The solar deck of a lunar rover stands on short posts above the body. Fine dust must not fly or creep in through the gap, and little heat may cross it.

Datum: the body's centre, x along, y across.
- Below: a flat frame, 472 × 330 mm outside and 16 mm wide, to which the part is bonded.
- Above: the deck, held 5 mm over the frame by the posts. Its underside has a flat rim, from x ±222 and y ±148 outward, and open pockets inside that. It must come to rest on the posts and not on this part.
- Round posts of 4.5 mm: at x 0, ±40, ±160, ±200 with y ±158.5; and at y ±20, ±60, ±140 with x ±229.5.
- Long posts: 56 × 6.5 mm at (±93, ±157.5), and 6.5 × 20 mm at (±228.5, ±106).
- Vacuum, so no outgassing onto the cells.
- Two needed a year.

A gap that closes when the deck is screwed down wants something soft and continuous. I cut one closed ring from low-outgassing silicone sponge by laser, which needs no die.

The sheet is 7 mm thick and the posts stop the deck at 5 mm. The foam is squeezed by 2 mm, or 29%, and the posts still set the height.

The ring measures 457 × 315 mm outside and 440 × 298 mm inside, so it is 8.5 mm wide. Its inner edge follows the frame's. Its outer edge is notched round every post with 0.3 mm of play. At the long posts about 5 mm of width is left. At the two ends the deck's pockets reach 2 mm over the foam, so only about 3 mm of that is squeezed there, but the barrier runs unbroken behind them all. Foam also conducts little heat.

The part in CadQuery (millimetres):

```python
"""Dust seal. Black, low-outgassing silicone sponge, bonded to the frame behind the posts; the deck squeezes it to their height. z = 0 is the top of the frame."""

import cadquery as cq

END_X = 236
WALL_Y = 165
POCKET_R = 6.5
SCREW_INSET = 7.5
FRAME_W = 16
POST_D = 4.5
DUST_SEAL_T = 7
POST_XS, POST_YS = (-200, -160, -40, 0, 40, 160, 200), (-140, -60, -20, 20, 60, 140)
POST_INSET = 6.5
LAND_X, LAND_Y, LAND_W = (65, 121), (96, 116), 6.5


def posts(gap):
    """What the deck stands on: round posts, and longer lands where the screws pass."""
    points = [(x, s * (WALL_Y - POST_INSET)) for x in POST_XS for s in (-1, 1)]
    points += [(s * (END_X - POST_INSET), y) for y in POST_YS for s in (-1, 1)]
    round_posts = cq.Workplane("XY").pushPoints(points).circle(POST_D / 2 + gap).extrude(DUST_SEAL_T)
    lands_x = (
        cq.Workplane("XY")
        .rarray(sum(LAND_X), 2 * (WALL_Y - SCREW_INSET), 2, 2)
        .rect(LAND_X[1] - LAND_X[0] + 2 * gap, LAND_W + 2 * gap)
        .extrude(DUST_SEAL_T)
        .edges("|Z")
        .fillet(1 + gap)
    )
    lands_y = (
        cq.Workplane("XY")
        .rarray(2 * (END_X - SCREW_INSET), sum(LAND_Y), 2, 2)
        .rect(LAND_W + 2 * gap, LAND_Y[1] - LAND_Y[0] + 2 * gap)
        .extrude(DUST_SEAL_T)
        .edges("|Z")
        .fillet(1 + gap)
    )
    return round_posts.union(lands_x).union(lands_y)


def inset(by, radius):
    """The frame's outline, drawn in."""
    return (
        cq.Workplane("XY")
        .rect(2 * (END_X - by), 2 * (WALL_Y - by))
        .extrude(DUST_SEAL_T)
        .edges("|Z")
        .fillet(radius)
    )


result = inset(SCREW_INSET, 3).cut(inset(FRAME_W, POCKET_R)).cut(posts(0.3))
```
